We need 48,000 seats a year that hold HSK-A63 tool holders upright in a steel shelf and keep their ground tapers off the metal. The holder's flange, 63 mm across, must rest on the seat; below it the shank starts at 48.64 mm, narrows 1:9.98 and is 32 mm long. A holder weighs up to 2.5 kg and arrives wet with coolant and oil.

Each seat fits by hand into a 54.5 mm hole in 2.5 mm powder-coated sheet. Taking the top face of the shelf as datum, the shelf's rim hides anything down to 54 mm below. Neighbouring seats are 100 mm away, and drain holes 50 mm from the centre must stay open. A holder that sticks may be pulled up with 100 N without bringing the seat along, yet a cracked seat must be replaceable without tools.

Nylon 6 stands oil and coolant, is kind to a ground taper and bends enough for a snap. This quantity pays for a mould.

The bore follows the shank's taper, but its mouth is 48.75 mm, so the flange lands first and the taper can't wedge. Moisture swells the nylon by about 0.5%, which opens the play to some 0.18 mm a side. The 73 mm collar bears 9 mm beyond the hole all round. A 2.5 mm wall everywhere but at the barbs cools evenly.

Two arms, 12 mm wide and 18 mm long, are freed on three sides and rooted at the bottom. Their barbs reach 0.8 mm under the sheet. Pushing in strains an arm 1.5 x 2.5 x 0.8 / 17.5² ≈ 1%. An upward pull bends the arms outward, and a shank in the bore stops them from folding in. An empty seat comes out when they are pinched from below. The collar also has a 2.5 mm hole.

The part in build123d (millimetres):

```python
"""Insert."""

from math import radians, tan
from build123d import *

PAN_T = 2.5
BORE, TAPER = 48.75, 1 / 9.98  # as moulded; conditioning opens the nylon by 0.5% or more, so that no holder wedges
COLLAR_D, COLLAR_T, COLLAR_R, DRAFT = 73, 2.5, 1.5, 1
INSERT_WALL, INSERT_DROP, ROOT_R, SEAT_HOLE = 2.5, 40, 0.2, 54.5  # the hole has room for the coat and the nylon's swelling
ARM_W, ARM_L, ARM_GAP, WINDOW_W, WINDOW_FLARE = 12, 18, 1.5, 20.5, 20  # two snap arms
BARB, BARB_LAND, BARB_RAMP, BARB_PLAY = 0.8, 1, 7, 0.6  # the barbs catch under the thickest coated sheet
ARMS_TURNED = 45
VENT_D, VENT_R, VENT_ANGLE = 2.5, 30, -30  # small hole in the collar, under the holder's flange


def bore_r(z):
    """Radius of the insert's bore at a height above the shelf."""
    return (BORE - (COLLAR_T - z) * TAPER) / 2


def sleeve_r(z):
    return bore_r(z) + INSERT_WALL


catch, tip = -PAN_T - BARB_PLAY, SEAT_HOLE / 2 + BARB
root, ramp = catch - ARM_L, catch - BARB_RAMP
sides = PolarLocations(BORE / 2, 2, start_angle=90).locations
with BuildPart() as arms:
    with BuildSketch(Plane.XY.offset(root)), Locations(sides):
        Trapezoid(ARM_W, ARM_W, 90 - DRAFT, rotation=-90)
    extrude(amount=ARM_L)
with BuildPart() as slots:  # they free each arm on three sides
    with BuildSketch(Plane.XY.offset(root)), Locations(sides):
        Trapezoid(WINDOW_W, ARM_W, 90 - WINDOW_FLARE, rotation=90)
    extrude(amount=ARM_L + ARM_GAP)
    add(arms.part, mode=Mode.SUBTRACT)
with BuildPart() as barbs:
    with BuildSketch(Plane.XZ):
        Polygon((sleeve_r(ramp), catch), (sleeve_r(ramp), ramp), (tip, catch - BARB_LAND), (tip, catch), align=None)
    revolve()
    add(arms.part, mode=Mode.INTERSECT)
with BuildPart() as insert:
    with BuildSketch(Plane.XZ) as half:
        Polygon((bore_r(COLLAR_T), COLLAR_T), (bore_r(-INSERT_DROP), -INSERT_DROP), (sleeve_r(-INSERT_DROP), -INSERT_DROP),
                (sleeve_r(0), 0), (COLLAR_D / 2, 0), (COLLAR_D / 2 - COLLAR_T * tan(radians(DRAFT)), COLLAR_T), align=None)
        fillet(half.vertices().group_by(Axis.Y)[-1], COLLAR_R)
        fillet(half.vertices().sort_by_distance((sleeve_r(0), 0))[0], ROOT_R)  # rounds the corner under the collar
    revolve()
    add(barbs.part)
    add(slots.part, mode=Mode.SUBTRACT)
    with PolarLocations(VENT_R, 1, VENT_ANGLE - ARMS_TURNED):
        Hole(VENT_D / 2)

result = insert.part
```
